On a drone's camera mount, a small motor sits in a round plastic boss, and the boss's outer end has to be closed against dust and fingers. The boss is 31.5 mm outside and 29.3 mm inside. Measured inward from its end face, the floor lies at 3.5 mm, and four M2 screw heads on a 20 mm circle stand up to 1.5 mm from the face; thin leads cross the same space. A notch in the rim, 4 mm wide, takes a blade, because the cover must come off undamaged to reach the screws. It carries no load but wind. One is fitted to each craft, so 100 are made a year.

With no load to carry, the cap can be thin and light: a 1 mm disc of the boss's own 31.5 mm diameter, its outer edge chamfered by 0.7 mm.

A ring on its back, 28.8 mm across, 1 mm high and 1 mm thick, centres it in the 29.3 mm bore with 0.25 mm of play all round. The ring lies outside the screw heads, and the disc stays 1.5 mm above them, so the leads have room.

Tape holds it. Screws would need bosses where the leads run, and glue would break the disc when it is prised off at the notch.

It is sintered in PA12 and painted grey. At 100 a year a mould for so small a cover would not pay.

The part in build123d (millimetres):

```python
"""Boss cap. Its outside face lies at z = 0 and the boss's end face at z = 1; z runs into the boss."""

from build123d import *

BOSS_D = 31.5
BOSS_WALL = 1.1
BOSS_CAP_T = 1


def outline(points, plane=Plane.XZ):
    """A closed sketch through (u, v) points; a third number is the radius of the arc that ends there, positive when clockwise."""
    with BuildSketch(plane) as sketch:
        with BuildLine():
            for a, b in zip(points, [*points[1:], points[0]]):
                if len(b) == 3:
                    RadiusArc(a[:2], b[:2], b[2])
                else:
                    Line(a[:2], b[:2])
        make_face()
    return sketch.sketch


r, lip = BOSS_D / 2, BOSS_D / 2 - BOSS_WALL - 0.25
with BuildPart() as cap:
    revolve(outline([(0, 0), (r - 0.7, 0), (r, 0.7), (r, BOSS_CAP_T), (lip, BOSS_CAP_T), (lip, BOSS_CAP_T + 1), (lip - 1, BOSS_CAP_T + 1), (lip - 1, BOSS_CAP_T), (0, BOSS_CAP_T)]), Axis.Z)

result = cap.part
```
